- Keeps oil drops out of a vacuum pump's exhaust, in warm oil mist at about 1 bar.
- Datum: shaft axis; y across, z up, mm. All mating features lie on one flat upright wall.
- Exhaust recess in the wall: y −42 to 21, z 56 to 79. The outlet duct leaves it near y −37.
- A land from y −20 to 9, z 68 to 79, is flush with the wall and has M4 threads at (−14,74) and (−2,74).
- The surrounding oil case opens 90 wide and 152 high, centred at z 6.5, with 9 mm corner radii. The piece must pass inside it.
- An iron plate stands before the wall up to z 54.
- Gas must enter far from the duct and make a sharp turn.
- Yearly need: 3,000.

Drops are heavier than gas and miss a sharp turn, so I cover the recess except at the end far from the duct.

The piece is laser cut from 1.5 mm DC01 and bent once. Its flat part runs from y −43 to 6 and from z 55.5 to 80, which overlaps the recess, but for slivers at two corners, and clears the iron plate by 1.5 mm. Gas is left a window about 12 mm wide, from y 9 to 21.

At the edge of that window a wing stands square to the wall, reaching 17 mm out. Mist coming across from the duct's side has to go round it, and drops strike the steel and run down.

Two 4.5 mm holes match the land's threads, both clear of the bend. The two outer corners have an 8 mm radius, because a square corner at (−43,80) would hit the rounded corner of the case opening.

CAD program (FreeCAD, mm):

```python
"""Baffle. Covers the exhaust recess, so that the gas must turn round its wing.

Drawn lying on its flat part: x here is the brief's -z, y here is 6 minus the brief's y,
and z here stands out from the wall, whose face is z = 0.
"""

import math

import FreeCAD as App
import Part
from FreeCAD import Vector

CLEAR = {4: 4.5, 5: 5.5, 6: 6.6, 8: 9}
BAFFLE_SCREWS = [(-14, 74), (-2, 74)]
SHEET_T = 1.5
BAFFLE_FROM, BAFFLE_TO, BAFFLE_Z, BAFFLE_WING, BAFFLE_R = -43, 6, (55.5, 80), 14, 8


def bore(start, way, d, depth):
    return Part.makeCylinder(d / 2, depth, start, way)


def bent(foot, leg, start, end):
    """Sheet from start to end along x: a foot on +y, and a leg that rises from y = 0."""
    inner, outer = SHEET_T, 2 * SHEET_T
    top = outer + leg
    s = math.sqrt(0.5)

    def p(y, z):
        return Vector(start, y, z)

    def knee(r):
        return Part.Arc(p(0, outer - r), p(-r * s, outer - r * s), p(-r, outer)).toShape()

    profile = Part.Wire([
        Part.makeLine(p(0, 0), p(foot, 0)),
        Part.makeLine(p(foot, 0), p(foot, SHEET_T)),
        Part.makeLine(p(foot, SHEET_T), p(0, SHEET_T)),
        knee(inner),
        Part.makeLine(p(-inner, outer), p(-inner, top)),
        Part.makeLine(p(-inner, top), p(-outer, top)),
        Part.makeLine(p(-outer, top), p(-outer, outer)),
        knee(outer),
    ])
    return Part.Face(profile).extrude(Vector(end - start, 0, 0))


foot = BAFFLE_TO - BAFFLE_FROM
baffle = bent(foot, BAFFLE_WING, -BAFFLE_Z[1], -BAFFLE_Z[0])
corners = [e for e in baffle.Edges
           if abs(e.CenterOfMass.y - foot) < 0.01 and abs(e.Length - SHEET_T) < 0.01]
baffle = baffle.makeFillet(BAFFLE_R, corners)
for y, z in BAFFLE_SCREWS:
    baffle = baffle.cut(bore(Vector(-z, BAFFLE_TO - y, 0), Vector(0, 0, 1), CLEAR[4], SHEET_T))

result = baffle
Part.show(result)
```
